- Brings chamber steam to the diaphragm of a steriliser's door lock, and clamps that diaphragm's edge.
- Datum, mm: the end face of the lock's body, 46 across. Heights count away from the body.
- The body has a recess, 34.4 across and 1.6 deep, and four M3 threads, 9 deep, on a 39 circle.
- Silicone diaphragm in the recess: web 0.8 thick, free inside 28 across. Its bead is 29.2 inside, 33.2 outside and 2 high, and must not be drawn inward.
- At rest the diaphragm domes toward the cap. Its crown, 17 across, carries four small pips on a radius of 4 that reach 2.2. Vacuum of 0.9 bar pulls it this way, and it then needs support.
- The steam line ends in a G1/4 male stud, 9 long, with a flat sealing ring.
- Up to 2.8 bar at 134 °C.
- Quantity: 2,000 a year.

Vacuum pulls the diaphragm against this cap, so its inner face is shaped as a bed for the rubber. A conical dish narrows from 28 to 17.5 mm, with its floor 2.2 mm up, where the pips touch.

Steam comes in through a 2 mm hole only. If the 11.8 mm thread drilling ran right through, vacuum would suck at the rubber with 0.09 × 109 = 10 N; over the small hole it is 0.3 N. A 1.6 mm floor remains between drilling and dish. It needs a flat-bottomed hole: an ordinary 118° drill point is 3.5 mm long and would break into the dish. So the drill's tip stops at 13.2 mm, and a flat cutter squares the bottom at that depth.

Round the dish a lip, 29 mm across, reaches 0.8 mm into the recess. It holds the web at its own thickness and stands inside the bead, which can't slip inward.

At 2.8 bar the cap is pushed off with 0.28 × π/4 × 34.4² = 260 N, or 65 N for each M3 screw.

I turn it from 303 stainless, which stands steam and cuts freely. The thread is made from the bar, then lip and dish.

The part in FreeCAD (millimetres):

```python
"""Lock cap. Its dish backs the diaphragm under vacuum; its lip keeps the bead in."""

import math
import FreeCAD as App
import Part
from FreeCAD import Vector

G14 = 13.16
PIN_CLEAR = 1.5
NOTCH = 4
LOCK_D = 46
CAP_L = 17
CAP_LIP = 29
LOCK_BORE = 28
RECESS = (34.4, 1.6)
PISTON_D = 17
LOCK_STROKE = PIN_CLEAR + NOTCH
CAP_PCD = 39
CROWN_Z, WEB, PIP, DISH_FLOOR = LOCK_STROKE / 2, 0.8, 0.25, PISTON_D + 0.5  # the diaphragm is dished by half the stroke
Z = Vector(0, 0, 1)


def rods(d, length, way, places):
    return [Part.makeCylinder(d / 2, length, Vector(*p), way) for p in places]


def polar(radius, angle):
    return radius * math.cos(math.radians(angle)), radius * math.sin(math.radians(angle))


CAP_SCREWS = [polar(CAP_PCD / 2, angle) for angle in range(0, 360, 90)]
CAP_FACE = WEB - RECESS[1]
CAP_FLOOR = CAP_FACE + CROWN_Z + PIP

body = Part.makeCylinder(LOCK_D / 2, CAP_L)
lip = Part.makeCylinder(CAP_LIP / 2, CAP_L - CAP_FACE, Vector(0, 0, CAP_FACE))
dish = Part.makeCone(LOCK_BORE / 2, DISH_FLOOR / 2, CAP_FLOOR - CAP_FACE, Vector(0, 0, CAP_FACE))
cap = body.fuse(lip).removeSplitter().cut(dish)

holes = rods(2, CAP_L, Z, [(0, 0, 0)])
holes += rods(11.8, 13.2, -Z, [(0, 0, CAP_L)])
holes += rods(G14, 11, -Z, [(0, 0, CAP_L)])  # G1/4
holes += rods(3.4, CAP_L, Z, [(*p, 0) for p in CAP_SCREWS])
for hole in holes:
    cap = cap.cut(hole)

result = cap.removeSplitter()
Part.show(result)
```
